The seedling platform of a rice transplanter shuttles along a 2,400 mm guide rail and overruns each end of it. A removable extension must carry on the rail's faces there, and come off for transport. In the rail's cross-section, measure from the line where the mats' lower edges stop, up the slope and square to it. The mats rest 3 mm above the zero line. Plastic sliders run on a face 23 mm below it and lean against one at 29 mm up the slope. Past the joint, mats travel 130 mm and sliders 50 mm. A 6 mm splice plate lies underneath, 32 mm below the zero line, and takes two M6 x 14 screws through 6.6 mm holes, 40 and 210 mm from the joint and 46 mm up the slope. Two more, in holes of the same size, hold the plate to the rail, 20 and 100 mm from the joint. Loads stay below 100 N. It works wet and muddy; 400 a year are needed.

Sliders and mats must cross the joint without a step, so the extension needs the same faces as the rail along its whole length. A constant section suits an extrusion, and one die can serve both rail and extension. 6063-T6 extrudes cleanly and stands up to water.

A 3 mm fence, 30 mm high, stops the mats' lower edges, and a 3 mm floor carries them. A 6 mm web takes the sliders' push down the slope. Below it, a ledge carries the sliders and also holds the screws. It fills the 9 mm between slider and splice plate. The M6 screws enter it by 8 mm, so their tips stay 1 mm below the sliding face.

I saw it to 250 mm. That covers the mats' 130 mm overrun and leaves 40 mm beyond the outer screw. The two threaded holes are 170 mm apart, which limits how far the piece can swing but does not line it up with the rail. The splice plate's 6.6 mm holes leave each screw 0.3 mm of play either way, and the play of the extension's pair and the rail's pair adds up to a step of as much as 0.9 mm at the joint, where a slider could catch. So at each fitting, with all the plate's screws loose, hold a straightedge along the fence's outer face across the joint, and tighten the screws with rail and extension both flat against it.

CAD program (CadQuery, mm):

```python
"""Guide rail end. x runs along the rail from the middle of the piece, so the joint is 125 mm from x = 0; y runs up the slope from the mats' stop line, and z square to it from the zero line."""

import cadquery as cq

GUIDE_LOW, GUIDE_LEDGE = -32, -23
GUIDE_SECTION = [(-3, 0), (23, 0), (23, GUIDE_LOW), (64, GUIDE_LOW), (64, GUIDE_LEDGE), (29, GUIDE_LEDGE), (29, -1), (26, -1), (26, 3), (0, 3), (0, 30), (-3, 30)]
GUIDE_BOLT_Y = 46
GUIDE_END = 250
END_BOLTS = (85, -85)

result = (
    cq.Workplane("YZ")
    .polyline(GUIDE_SECTION)
    .close()
    .extrude(GUIDE_END / 2, both=True)
    .copyWorkplane(cq.Workplane("XY", origin=(0, 0, GUIDE_LEDGE)))
    .pushPoints([(x, GUIDE_BOLT_Y) for x in END_BOLTS])
    .hole(6)
)
```
